A refrigerator drawer runs on slides screwed to a stainless liner 0.5 mm thick, with insulating foam behind it. The sheet is too thin to hold a thread, so something behind it must take the screws.

- Four M4 screws in a horizontal row, 128 mm apart, through 5 mm holes in the liner.
- Three hold the slide and reach 4 mm past the liner's outer face. The fourth holds a rail and reaches 4.5 mm.
- With a full drawer pulled out, the front screw carries about 400 N, mostly downward.
- The space between liner and outer shell is 44.7 mm. Keep at least 35 mm of it for foam.
- The piece is placed before foaming and can never be reached again.
- Damp is possible; 12,000 a year.

A plain bar does this. I saw it from 16 x 4 mm mild steel flat, drill and tap four M4 holes at 128 mm pitch, and zinc-plate it, since nobody can ever get back to a rusted thread.

The 4 mm thickness matches the reach of the slide screws, so they use the full 5.7 turns of thread, and 40.7 mm is left for foam. One bar for all four screws, instead of separate nuts, keeps the pitch right while the foam is poured and stops any thread from turning. The screws clamp the liner between slide and bar, so the load spreads into the sheet and the foam bonded to it, not into the edge of a hole. The length is 408 mm, 12 mm past the end holes. The bar is symmetrical, so it cannot be fitted the wrong way round.

The four threads are open at the back, so the foam would run into them and out through the holes in the liner. Before foaming, I therefore cover the bar with a strip of 50 mm adhesive tape, 440 mm long, pressed down all round; 13 mm of it sticks to the liner along each side. The plastic breaker strip round the cabinet's opening ends 1 mm in front of the bar, so it goes on first, and the front end of the tape sticks to it instead of the liner. The rail screw comes 0.5 mm out of the bar and merely pushes the tape into the foam.

The part in FreeCAD (millimetres):

```python
"""Backing plate."""

import FreeCAD as App
import Part
from FreeCAD import Vector

FIXING_YS = (94, 222, 350, 478)
BACKING_W, BACKING_T, BACKING_L, BACKING_Y = 16, 4, 408, (FIXING_YS[0] + FIXING_YS[-1]) / 2

plate = Part.makeBox(
    BACKING_T, BACKING_L, BACKING_W, Vector(-BACKING_T / 2, -BACKING_L / 2, -BACKING_W / 2)
)
holes = [
    # M4, tapped through; the back is taped over before foaming
    Part.makeCylinder(4 / 2, BACKING_T + 2, Vector(-BACKING_T / 2 - 1, y - BACKING_Y, 0), Vector(1, 0, 0))
    for y in FIXING_YS
]

result = plate.cut(holes)
Part.show(result)
```
